A link along a palletizing robot's upper arm keeps its wrist level. It joins two parallel pins 1,350 mm apart, each carrying a sealed self-aligning roller bearing, 40 x 80 x 28 mm. Seen from the link's middle plane, the wrist's pin comes from one side and the elbow's from the other, and the lugs holding them start 34 and 36 mm away. Opposite each pin, a cap with a 16 mm deep spigot closes the eye and keeps the bearing in, using four M5 screws on a 98 mm circle. The steady pull reaches 5.5 kN and may double, in either direction, in a hard stop. Weight matters, since the arm lifts this link all day. Count on 100 a year.

The load is small for the length, so weight decides the material. A shank of 64 x 44 mm with well-rounded edges has about 2,500 mm². At 11 kN it sees under 5 MPa from the pull, and about 3 MPa more from bending, as the shoulders set the two bearings 5 mm off the middle plane, to opposite sides. Cast aluminium is ample for that, and it weighs less than half as much as iron.

Sand casting gives shank and eyes in one piece, with a core in each eye. The shank runs straight between the pins and widens into the eyes with 150 mm blends.

Each eye is 118 mm across and 50 mm wide, which leaves at least 9 mm to the lugs. The width holds the 28 mm bearing, the cap's spigot and a 6 mm shoulder. The pins come from opposite sides, so the two eyes are bored from opposite sides too, each with its shoulder toward its pin.

CAD program (CadQuery, mm):

```python
"""Upper levelling rod."""

import math
import cadquery as cq

DRAFT = 1.5  # degrees, sand castings
EDGE_BREAK, BOSS_BREAK = 0.5, 1.5  # chamfers on plates, and round the faced bosses of castings, where the draft takes some of it
UPPER_ARM = 1350
BEARING_OUTSIDE = 80
EYE_HALF = 25
EYE_RADIUS = 59
EYE_CIRCLE = 98
EYE_SHOULDER = 6
LIGHT_PRESS = 0.03
DRILL_POINT = math.tan(math.radians(31))
ROD_HALF = 22
SLOPE = math.tan(math.radians(DRAFT))


def polar(radius, angle, centre=(0, 0)):
    return centre[0] + radius * math.cos(math.radians(angle)), centre[1] + radius * math.sin(math.radians(angle))


def contour(circles, level):
    """The belt laid anticlockwise round circles (x, y, radius); a negative radius is a hollow."""
    following = circles[1:] + circles[:1]
    normals = [math.degrees(math.atan2(b[1] - a[1], b[0] - a[0]) - math.acos((a[2] - b[2]) / math.dist(a[:2], b[:2]))) for a, b in zip(circles, following)]
    belt = cq.Workplane("XY", origin=(0, 0, level))
    for k, a in enumerate(circles):
        sweep = (normals[k] - normals[k - 1]) % 360 - (360 if a[2] < 0 else 0)
        start, middle, end = (polar(a[2], normals[k - 1] + sweep * share, a) for share in (0, 0.5, 1))
        belt = belt.lineTo(*start) if k else belt.moveTo(*start)
        belt = belt.threePointArc(middle, end)
    return belt.close().val()


def turned(profile):
    """A profile of (radius, height) revolved about the z axis."""
    return cq.Workplane("XZ").polyline(profile).close().revolve(360, (0, 0, 0), (0, 1, 0))


def rod_outline(length, eye, half, blend=150):
    """A straight shank along x between two eyes, with a hollow blend at each."""
    run = math.sqrt((eye + blend + 1) ** 2 - (half + blend) ** 2)
    return [(0, 0, eye), (run, -half - blend, -blend), (length - run, -half - blend, -blend), (length, 0, eye), (length - run, half + blend, -blend), (run, half + blend, -blend)]


# shank, drafted to both sides of the parting plane
outline = rod_outline(UPPER_ARM, EYE_RADIUS - 4, 32)
drafted = [(x, y, radius - ROD_HALF * SLOPE) for x, y, radius in outline]
shank = (
    cq.Workplane(obj=cq.Solid.makeLoft([contour(outline, 0), contour(drafted, ROD_HALF)], True))
    .faces(">Z").edges().fillet(16)
    .mirror("XY", union=True)
)

# clamping holes
shank = (
    shank.pushPoints([(85, 0), (UPPER_ARM - 85, 0)])
    .circle(6.6 / 2)
    .cutThruAll()
    .edges(cq.selectors.RadiusNthSelector(0))
    .chamfer(EDGE_BREAK)
)

# eyes, with the chamfer running out into the draft
rim = EYE_RADIUS - BOSS_BREAK
drop = (BOSS_BREAK - EYE_HALF * SLOPE) / (1 - SLOPE)
eye = turned([
    (0, -EYE_HALF), (rim, -EYE_HALF), (rim + drop, drop - EYE_HALF),
    (EYE_RADIUS, 0),
    (rim + drop, EYE_HALF - drop), (rim, EYE_HALF), (0, EYE_HALF),
])

# bearing bore, with the cored opening through its shoulder
r = (BEARING_OUTSIDE - LIGHT_PRESS) / 2
core = BEARING_OUTSIDE / 2 - 6
floor = EYE_SHOULDER - EYE_HALF
bearing = turned([
    (0, EYE_HALF), (r + 1, EYE_HALF), (r, EYE_HALF - 1), (r, floor),
    (core + floor * SLOPE, floor), (core - EYE_HALF * SLOPE, -EYE_HALF), (0, -EYE_HALF),
])

# M5 holes for the cap
pilot, thread_end = 2.1, EYE_HALF - 14
drill_end = thread_end - 3 * 0.8
tap = turned([
    (0, EYE_HALF), (2.5, EYE_HALF), (2.5, thread_end), (pilot, thread_end),
    (pilot, drill_end), (0, drill_end - pilot * DRILL_POINT),
]).val()
cap = cq.Workplane("XY").polarArray(EYE_CIRCLE / 2, 45, 360, 4).eachpoint(lambda loc: tap.moved(loc))

# each eye takes its bearing and cap from one side, and has a shoulder on the other
fitting = bearing.union(cap)
result = (
    shank.union(eye)
    .union(eye.translate((UPPER_ARM, 0, 0)))
    .cut(fitting.rotate((0, 0, 0), (1, 0, 0), 180))
    .cut(fitting.translate((UPPER_ARM, 0, 0)))
)
```
